This cover closes the back and underside of a dispenser's hollow bridge, and part of its top. Quantity: 300 a year, for indoor use. It must come off rearward with the motor and its leads in place.

Datum: mid-span x = 0, the bridge's front plane y = 0 with y rearward, the beam's mid-height z = 0.

- Columns: x = ±220. Outside faces: y = 88, z = ±54.
- M4 threads: x = ±213, at y = 27 from below and y = 51 from above, in faces at z = ±52.5.
- Front cover's lower edge: y = 10.5.
- A moving arm crosses the underside at y = 11.5 to 19.5, within x = ±197.
- Moving leads cross the top at y = 57 to 64, within x = -164 to 191.
- Top cover: to y = 55.5, but only to 38.7 beyond x = ±205.
- A cable chain inside reaches y = 83.5.
- The motor, with plugs, fills x = 143 to 209, z = ±29, and sticks out behind. Its cap covers x = 128 to 214, z = ±33, with M3 screws at x = 171, z = ±41.5.

Everything that moves or sticks out here does so through a different face, so the question is where to split the covers. I make back, underside and rear top edge one piece. It then draws off straight to the rear, and no lead has to be threaded through a closed hole.

It is 1.5 mm DC01 steel, laser-cut, bent twice and powder-coated, 439.4 long for 0.3 of gap at each column. The back wall's inner face lies at y = 86.5, 3 behind the chain.

The underside is cut back to y = 21 between x = ±207, which leaves 1.5 behind the moving arm. Only two end ears run on to y = 10.8. The top flange starts at y = 67.3, about 3 behind the leads, and again has an ear at each end. Four M4 screws hold the cover, in 4.5 holes: one in each top ear, and one in the underside, 6 behind the root of each lower ear.

A window of 80 x 62 in the back wall passes over motor and plugs. Two clinch nuts above and below it hold the cap.

The model, in build123d:

```python
"""Beam back cover."""

from functools import cache
from build123d import *

CLEARANCE = {3: 3.4, 4: 4.5, 5: 5.5, 6: 6.6, 8: 9}
CLINCH = {3: (4.2, 6.3, 1.5), 4: (5.4, 7.9, 2)}  # self-clinching nuts: hole, body and height
SHEET = 1.5
SEAM = 0.3
BRIDGE_Y, BRIDGE_DEPTH, BRIDGE_TOP_Z = 149, 88, 465
OPENING_HALF = 220
BEAM_H = 108
BEAM_Z = BRIDGE_TOP_Z - BEAM_H / 2
STOP_T = 13
BEAM_SCREW_X, BEAM_SCREW_YS = 213, (156, 176)
BACK_SCREW_Y, BACK_TAB = 200, (205, 188)  # on the beam's top
CARRIAGE_SLOT_YS, CABLE_SLOT_YS = (159.5, 170), (204.5, 216.3)
CAP_XS = (128, 214)
CAP_H = 66
CAP_EAR = 14
UP = (0, 0, 1)
RIGHT = (1, 0, 0)
BACK = (0, 1, 0)
SIDES = (-1, 1)


def facing(point, way, across=None):
    """A place whose z points along way."""
    return Plane(origin=point, z_dir=way, x_dir=across or (UP if way[0] else RIGHT)).location


def rod(places, d, zs, mode=Mode.ADD):
    """A cylinder between two levels of each place."""
    with Locations(*places), Locations((0, 0, sum(zs) / 2)):
        Cylinder(d / 2, abs(zs[1] - zs[0]), mode=mode)


def drilled(places, d, depth):
    rod(places, d, (-depth, 0), Mode.SUBTRACT)


def outline(corners, radii=0):
    """A polygon; radii is one for all corners, or {corner's number: radius}."""
    with BuildSketch() as sketch:
        Polygon(*corners, align=None)
        for k, r in (radii if isinstance(radii, dict) else dict.fromkeys(range(len(corners)), radii)).items():
            if r:
                fillet(sketch.vertices().sort_by_distance((*corners[k], 0))[0], r)
    return sketch.sketch


def panel(xs, ys, r=0):
    return outline([(xs[0], ys[0]), (xs[1], ys[0]), (xs[1], ys[1]), (xs[0], ys[1])], r)


def folded(line, t, r=None):
    """The section of a bent sheet. line is one of its faces, drawn with sharp corners; the metal lies on its left."""
    r, points = r or t, [Vector(p) for p in line]
    lefts = [Vector(a.Y - b.Y, b.X - a.X).normalized() for a, b in zip(points, points[1:])]
    other = [p + (a + b) * (t / (1 + a.dot(b))) for p, a, b in zip(points, lefts[:1] + lefts, lefts + lefts[-1:])]
    radii = {}
    for k, (a, b) in enumerate(zip(lefts, lefts[1:]), 1):
        radii[k], radii[2 * len(line) - 1 - k] = (r + t, r) if a.cross(b).Z > 0 else (r, r + t)
    return outline([(p.X, p.Y) for p in points + other[::-1]], radii)


def along_x(sketch, xs, mode=Mode.ADD):
    """Extrudes a sketch of (y, z)."""
    extrude(Plane.YZ.offset(xs[0]) * sketch, xs[1] - xs[0], dir=RIGHT, mode=mode)


def along_y(sketch, ys, mode=Mode.ADD):
    """Extrudes a sketch of (x, z)."""
    extrude(Plane.XZ.offset(-ys[0]) * sketch, ys[1] - ys[0], dir=BACK, mode=mode)


def along_z(sketch, zs, mode=Mode.ADD):
    extrude(Plane.XY.offset(zs[0]) * sketch, zs[1] - zs[0], dir=UP, mode=mode)


BACK_SCREWS = [Pos(side * BEAM_SCREW_X, BACK_SCREW_Y, BRIDGE_TOP_Z - SHEET) for side in SIDES]
BEAM_COVER_HOME = Pos(0, BRIDGE_Y, BEAM_Z)
BEAM_COVER_HALF = OPENING_HALF - SEAM


def carriage_slot(zs):
    """The rear side of the carriage's slot, and the screws beside it."""
    along_z(panel((STOP_T - OPENING_HALF, OPENING_HALF - STOP_T), (0, CARRIAGE_SLOT_YS[1] - BRIDGE_Y), 3), zs, Mode.SUBTRACT)
    rod([(side * BEAM_SCREW_X, BEAM_SCREW_YS[1] - BRIDGE_Y) for side in SIDES], CLEARANCE[4], zs, Mode.SUBTRACT)


CAP_SCREWS = [(sum(CAP_XS) / 2, BEAM_Z + side * (CAP_H / 2 + CAP_EAR - 5.5)) for side in SIDES]


@cache
def make_beam_back_cover():
    """The cable chain runs inside it; it comes off to the rear, past the cables, for the X motor and tensioner."""
    home, half, (tab_x, tab_y) = BEAM_COVER_HOME.inverse(), BEAM_H / 2, BACK_TAB
    with BuildPart() as cover:
        along_x(folded([(CARRIAGE_SLOT_YS[0] + SEAM - BRIDGE_Y, -half), (BRIDGE_DEPTH, -half), (BRIDGE_DEPTH, half), (tab_y - BRIDGE_Y, half)], SHEET), (-BEAM_COVER_HALF, BEAM_COVER_HALF))
        carriage_slot((-half, 0))
        along_z(panel((-tab_x, tab_x), (0, CABLE_SLOT_YS[1] - BRIDGE_Y), 4), (0, half), Mode.SUBTRACT)
        along_y(panel((CAP_XS[0] + 3, CAP_XS[1] - 3), (-CAP_H / 2 + 2, CAP_H / 2 - 2), 4), (BRIDGE_DEPTH - SHEET, BRIDGE_DEPTH), Mode.SUBTRACT)
        drilled([home * p * Pos(0, 0, SHEET) for p in BACK_SCREWS], CLEARANCE[4], SHEET)
        drilled([home * facing((x, BRIDGE_Y + BRIDGE_DEPTH, z), BACK) for x, z in CAP_SCREWS], CLINCH[3][0], SHEET)
    return cover.part


result = make_beam_back_cover()
```
